Please design the guard under the front edge of the saw's floor plate. It should stiffen that edge and keep stumps off a pin end that stands 4 mm below the floor.

Take the sprocket's axis and the floor's underside as datum, y along the front. The floor is 8 mm thick. Its edge runs straight at x = -78 from the sprocket to y = 370, then turns on a 20 mm radius and runs to a corner at (-48, 665). There a 6 mm wall from the back ends flush with the corner. At the other end is the round belt case, 78 mm in radius about the sprocket. The pin is at (-38, 373).

With the head standing on its case, the ground is 53 mm below the floor. Expect mud and knocks. Quantity: 100 a year.

Standing a strip on edge is the lightest way to stiffen a plate's rim. This one is 6 mm S355, 28 mm deep, laser cut, bent once and welded under the floor. On its own it is as stiff as a 257 mm wide band of the 8 mm floor: 6 × 28³ / 12 = 257 × 8³ / 12.

The 28 mm depth reaches 24 mm below the pin's end, yet stays 25 mm above level ground, so the head still stands on its case.

The outer face follows the floor's edge, which needs a single bend of about 6° with a 20 mm outer radius. The strip starts 6.2 mm from the far corner, leaving a gap to the rear wall for fitting and welding: 0.2 mm at the outer face, and 0.8 mm at the inner one, as the square end stands about 6° off that wall. It stops 31 mm before the sprocket's centre, where its inner corner comes within 0.4 mm of the round case. The corner can be welded there without shaping the end.

The model, in build123d:

```python
"""Front skirt. The sprocket's axis is at (-10, -270); z = 0 is the lower edge, and the floor's underside is at z = 28."""

import cmath
import math
from build123d import *

Z = (0, 0, 1)
WALL_T = 6
SKIRT_H = 28
SPROCKET, BELT_ANGLE, BELT_CENTRES = (-10, -270), 54, 290  # belt drive
GUARD_NEAR, GUARD_FAR = (-88, -350), (-58, 395)


def polar(r, angle, about=(0, 0)):
    return about[0] + r * math.cos(math.radians(angle)), about[1] + r * math.sin(math.radians(angle))


def tangent(a, b):
    """Ends of the straight from circle a to circle b, each (x, y, r); a positive r lies on its left."""
    p, q = complex(*a[:2]), complex(*b[:2])
    out = -1j * cmath.rect(1, cmath.phase(q - p) - math.asin((b[2] - a[2]) / abs(q - p)))
    return [Vector(v.real, v.imag) for v in (p + a[2] * out, q + b[2] * out)]


def wrap(circles):
    """The face inside a string laid anticlockwise round circles: r < 0 is a hollow, no r a sharp corner."""
    circles = [(*c, 0)[:3] for c in circles]
    runs = [tangent(a, b) for a, b in zip(circles, circles[1:] + circles[:1])]
    edges = []
    for (a, b), (c, _) in zip(runs, runs[1:] + runs[:1]):
        edges.append(Edge.make_line(a, b))
        if (c - b).length > 1e-6:
            edges.append(Edge.make_tangent_arc(b, b - a, c))
    return Face(Wire(edges))


def band(path, t):
    """The section of a bent strip that lies on the left of a path from a point, round circles, to a point."""
    (a, b), (c, d) = tangent(*path[:2]), tangent(*path[-2:])
    start, end = (p + Vector(Z).cross(way).normalized() * t for p, way in ((a, b - a), (d, d - c)))
    return wrap([*path, (end.X, end.Y), *((x, y, t - r) for x, y, r in path[-2:0:-1]), (start.X, start.Y)])


MOTOR = polar(BELT_CENTRES, BELT_ANGLE, SPROCKET)
GUARD_PATH = [(*GUARD_NEAR, 0), (5, -290, 60), (*MOTOR, 104), (100, GUARD_FAR[1] - 20, 20), (*GUARD_FAR, 0)]
GUARD_FRONT = (GUARD_NEAR[0] + 20, 100, 20)


def plate(face, t, z=0):
    extrude(face.moved(Location((0, 0, z))), t, dir=Z)


a, b = tangent(GUARD_PATH[-1], GUARD_FRONT)
start = a + (b - a).normalized() * (WALL_T + 0.2)
with BuildPart() as p:
    plate(band([(start.X, start.Y, 0), GUARD_FRONT, (GUARD_NEAR[0], SPROCKET[1] + 31, 0)], WALL_T), SKIRT_H)

result = p.part
```
